Job: the last housing of a robot arm. It holds a force sensor, and the tool flange floats on that sensor without touching the housing.

Datum: centre of the mating face to the wrist, z toward the tool.

- Wrist: V clamp on a lip 60.6 mm across and 1.8 mm thick at its edge, 15° rear flank, 56.6 mm neck, free for 5 mm from the face. The wrist has slip holes for two 3 mm dowels at radius 25.4, at 10° and 170°. Its pilot, 44.96 mm across and 2 mm high, enters the housing and centres it.
- Sensor: rim 61.9 mm across, bonded in from z = 26 to 31.5.
- Tool flange: 63 mm across, its face at z = 44.6. An O-ring of 1.5 mm cord seals it.
- Panel socket, M8 × 0.5, toward +y at z = 16, with a 10 mm hexagon.

A small circuit board and its wires share the inside. Loads are 7 N m from the payload and 28 N m from the drive. IP54. 50 a year.

Nearly every surface is round about one axis, so the housing is turned from thick 6061-T6 tube. Only the socket's flat and the holes need the mill.

The sensor's rim sits in a 62 mm bore against a shoulder at z = 26, with a 0.04 mm bond line. From z = 31.5 outward the bore is 64 mm, which leaves the flange 0.5 mm free all round. The O-ring lies in a groove 65.4 mm across. The radial gap there is 1.2 mm, so the cord is squeezed by 20%. The rim ends at z = 38.1, so the tool face stands 6.5 mm proud and tools clear the housing.

The outside is 77 mm. That leaves a 16 mm wall over the 45 mm inner bore, enough for a 12 mm wide flat and the socket's full thread. The same bore fits over the wrist's pilot with 0.04 mm of play. The dowels are pressed in here, in holes 3.2 mm deep. The edges are tumbled and the part is anodised.

The part in FreeCAD (millimetres):

```python
"""Tool housing."""

import math
import FreeCAD as App
import Part
from FreeCAD import Vector

WRIST_3_OFFSET = 99.6
EDGE = 0.3  # lead-in on turned corners
FLANK = 15
SMALL_LIP = dict(r=38.5, half=5, neck=28.3, lip=30.3, tip=1.8, bore=22.5, dowel=3, dowel_r=25.4)
DOWEL_ANGLES = (10, 170)  # not opposite, so that neighbours fit one way only; each dowel is two diameters long
BRANCH_Z = 55
TOOL_LENGTH = WRIST_3_OFFSET - BRANCH_Z
TOOL_FLOOR = 32
TOOL_R = 31.5
TOOL_PROUD = 6.5
TOOL_BORE = 32
SENSOR_R = 31
SENSOR_SEAT = 26
TOOL_GROOVE = (32.7, 35, 37)
TOOL_SOCKET_Z, TOOL_SOCKET_FLAT, TOOL_SOCKET_LAND, TOOL_SEAM = 16, 36, 12, (38.2, 31.5, 32.5)
DRILL_POINT = 140
FINE_M8, REAM_LEAD = 0.5, 0.6
Y = Vector(0, 1, 0)
Z = Vector(0, 0, 1)


def polar(r, angle, z=0):
    return Vector(r * math.cos(math.radians(angle)), r * math.sin(math.radians(angle)), z)


def oblong(xs, ys):
    return [(xs[0], ys[0]), (xs[1], ys[0]), (xs[1], ys[1]), (xs[0], ys[1])]


def outline(points):
    return Part.Face(Part.makePolygon(points + points[:1]))


def turned(points):
    """A round piece, from the (r, z) points of half its section."""
    return outline([Vector(r, 0, z) for r, z in points]).revolve(Vector(0, 0, 0), Z, 360)


def broken(points, size=EDGE):
    """The same outline with a chamfer on each square outside corner."""
    corners = [Vector(x, y, 0) for x, y in points]
    turn = sum(a.cross(b).z for a, b in zip(corners, corners[1:] + corners[:1]))
    result = []
    for before, at, after in zip(corners[-1:] + corners[:-1], corners, corners[1:] + corners[:1]):
        a, b = at - before, after - at
        square = abs(a.dot(b)) < 1e-6 and a.cross(b).z * turn > 0 and min(a.Length, b.Length) > 3 * size
        result += [at - a * (size / a.Length), at + b * (size / b.Length)] if square else [at]
    return [(p.x, p.y) for p in result]


def cutter(at, along, d, depth, pilot_d, pilot_depth):
    """What a drill and the tap or reamer after it take away."""
    tip = pilot_d / 2 / math.tan(math.radians(DRILL_POINT / 2))
    shape = turned([(0, 0), (d / 2, 0), (d / 2, depth), (pilot_d / 2, depth), (pilot_d / 2, pilot_depth), (0, pilot_depth + tip)])
    shape.Placement = App.Placement(at, App.Rotation(Z, along))
    return shape


def lip_root(c):
    return c["tip"] + (c["lip"] - c["neck"]) * math.tan(math.radians(FLANK))


def lip_points(c):
    """Lip and neck, from the mating face at z = 0."""
    return [(c["lip"], 0), (c["lip"], c["tip"]), (c["neck"], lip_root(c)), (c["neck"], c["half"])]


def dowel_holes(c):
    """Two blind reamed holes in the mating face."""
    d, depth = c["dowel"], c["dowel"] + 0.2
    return [cutter(polar(c["dowel_r"], a), Z, d, depth, d - 0.2, depth + REAM_LEAD) for a in DOWEL_ANGLES]


def tool_housing_profile():
    """The force sensor's seat is narrower than the O-ring that it passes."""
    c, rim, step = SMALL_LIP, TOOL_LENGTH - TOOL_PROUD, TOOL_FLOOR - 0.5
    return broken([(c["bore"], 0), *lip_points(c), (c["r"], c["half"]), (c["r"], rim - 3.5), (c["r"] - 3, rim), (TOOL_BORE, rim), (TOOL_BORE, step),
                   (SENSOR_R, step), (SENSOR_R, SENSOR_SEAT), (c["bore"], SENSOR_SEAT)])


def tool_housing_holes():
    """The socket's thread is M8x0.5."""
    socket = cutter(Vector(0, TOOL_SOCKET_FLAT, TOOL_SOCKET_Z), -Y, 8, 15, 8 - FINE_M8, 15 + 2 * FINE_M8)
    return dowel_holes(SMALL_LIP) + [socket]


housing = turned(tool_housing_profile())
housing = housing.cut(turned(oblong((TOOL_R, TOOL_GROOVE[0]), TOOL_GROOVE[1:])))
housing = housing.cut(turned(oblong((TOOL_SEAM[0], SMALL_LIP["r"] + 1), TOOL_SEAM[1:])))
flanked = [Vector(-20, TOOL_SOCKET_FLAT + up, TOOL_SOCKET_Z + side * (TOOL_SOCKET_LAND / 2 + up)) for up, side in ((0, -1), (3, -1), (3, 1), (0, 1))]
housing = housing.cut(outline(flanked).extrude(Vector(40, 0, 0)))
for hole in tool_housing_holes():
    housing = housing.cut(hole)

result = housing
Part.show(result)
```
